- Top of a drone motor's rotor: it joins magnet ring, shaft and propeller.
- Datum: the motor's mounting face, z up.
- Magnet ring: outside 88 mm, bore 85.8, upper edge at z = 24.5.
- Shaft: 12.5 mm seat up to z = 28.8, then a head 15 mm across and 2 high. It is pressed in from above.
- Preload washer, 15.6 mm across, between the bearing at z = 20 and this part at z = 20.9; it may touch only the bearing's inner ring.
- Windings reach z = 19.5; the fixed bearing tube, 28 mm across, reaches z = 20.
- Propeller: sits at z = 31, four M3 screws on a 23 mm circle, 8 mm into this part.
- 2.8 N m and 82 N of thrust at peak, up to 4,000 rpm. The windings need cooling air.
- 600 a year.

Ring and shaft must run true to each other, so their two seats are turned in one chucking from 6061. The ring centres on an 85.7 mm spigot, 3 mm deep, under a thin rim. The shaft presses into a 12.47 mm bore, and its head sinks into a 15.2 mm recess, below the propeller's seat.

The underside lies at z = 21.5, 2 mm over the windings. Only a 16 mm boss goes down to 20.9, to press on the washer.

Six windows between 6 mm spokes let the air out. At 2.8 N m each spoke carries about 11 N at its outer end. Over 22 mm that bends its root, 6 mm wide and 6.2 thick, to less than 10 MPa. The top slopes from the hub down to the rim, because the spokes need less depth there.

The 32 mm hub is 9.5 mm thick at the M3 threads, enough for the 8 mm of screw.

CAD program (CadQuery, mm):

```python
"""Motor bell."""

import math
import cadquery as cq

BASE_H = 20
RING_D = 88
RING_BORE = 85.8
RING_TO = 24.5
BELL_UNDER, BELL_RIM, BELL_CONE, BELL_TOP, BELL_HUB_D, BELL_BOSS_D = 21.5, 25.5, 28, 31, 32, 16
BELL_WINDOWS, BELL_SPOKE, BELL_WINDOW_R, BELL_CORNER = 6, 6, (19, 41), 4
SHAFT_HEAD_D = 15
SHAFT_HEAD_T = 2
SHAFT_SEAT_D = 12.5
WAVE_H = 0.9
PROP_SCREW_R = 11.5


def sin(degrees):
    return math.sin(math.radians(degrees))


def cos(degrees):
    return math.cos(math.radians(degrees))


def polar(radius, degrees):
    return radius * cos(degrees), radius * sin(degrees)


def about_z(profile):
    """The round piece with the half section (radius, z)."""
    return cq.Workplane("XZ").polyline(profile).close().revolve(360, (0, 0, 0), (0, 1, 0))


def sector(inner, outer, spoke, count, corner, height):
    """One of the windows between straight spokes, the first of which lies along x."""
    x, y = polar(spoke / 2 / sin(180 / count), 180 / count)
    far = [(x + dx, y + dy) for dx, dy in (polar(2 * outer, a) for a in (0, 360 / count))]
    wedge = cq.Workplane("XY").polyline([(x, y), *far]).close().extrude(height)
    return (
        cq.Workplane("XY")
        .circle(outer)
        .circle(inner)
        .extrude(height)
        .intersect(wedge)
        .edges("|Z")
        .fillet(corner)
    )


BELL_BOTTOM = BASE_H + WAVE_H
BELL_UNDERSIDE = [(BELL_BOSS_D / 2, BELL_BOTTOM), (BELL_BOSS_D / 2, BELL_UNDER), (RING_BORE / 2 - 0.45, BELL_UNDER), (RING_BORE / 2 - 0.05, BELL_UNDER + 0.4), (RING_BORE / 2 - 0.05, RING_TO), (RING_D / 2, RING_TO)]
BELL_TOPSIDE = [(RING_D / 2, BELL_RIM), (BELL_HUB_D / 2, BELL_CONE), (BELL_HUB_D / 2, BELL_TOP)]
BELL_BORE = SHAFT_SEAT_D - 0.03  # pressed on the shaft, up to its head
BELL_INSIDE = [(SHAFT_HEAD_D / 2 + 0.1, BELL_TOP), (SHAFT_HEAD_D / 2 + 0.1, BELL_TOP - SHAFT_HEAD_T - 0.2), (BELL_BORE / 2 + 0.5, BELL_TOP - SHAFT_HEAD_T - 0.2),
               (BELL_BORE / 2, BELL_TOP - SHAFT_HEAD_T - 0.7), (BELL_BORE / 2, BELL_BOTTOM)]
PROP_SCREWS = [polar(PROP_SCREW_R, a) for a in range(45, 360, 90)]


def bell_window():
    return sector(*BELL_WINDOW_R, BELL_SPOKE, BELL_WINDOWS, BELL_CORNER, BELL_TOP)


bell = about_z(BELL_UNDERSIDE + BELL_TOPSIDE + BELL_INSIDE)
window = bell_window()
for k in range(BELL_WINDOWS):
    bell = bell.cut(window.rotate((0, 0, 0), (0, 0, 1), 360 / BELL_WINDOWS * k))
bell = bell.cut(cq.Workplane("XY").pushPoints(PROP_SCREWS).circle(3 / 2).extrude(BELL_TOP))

result = bell
```
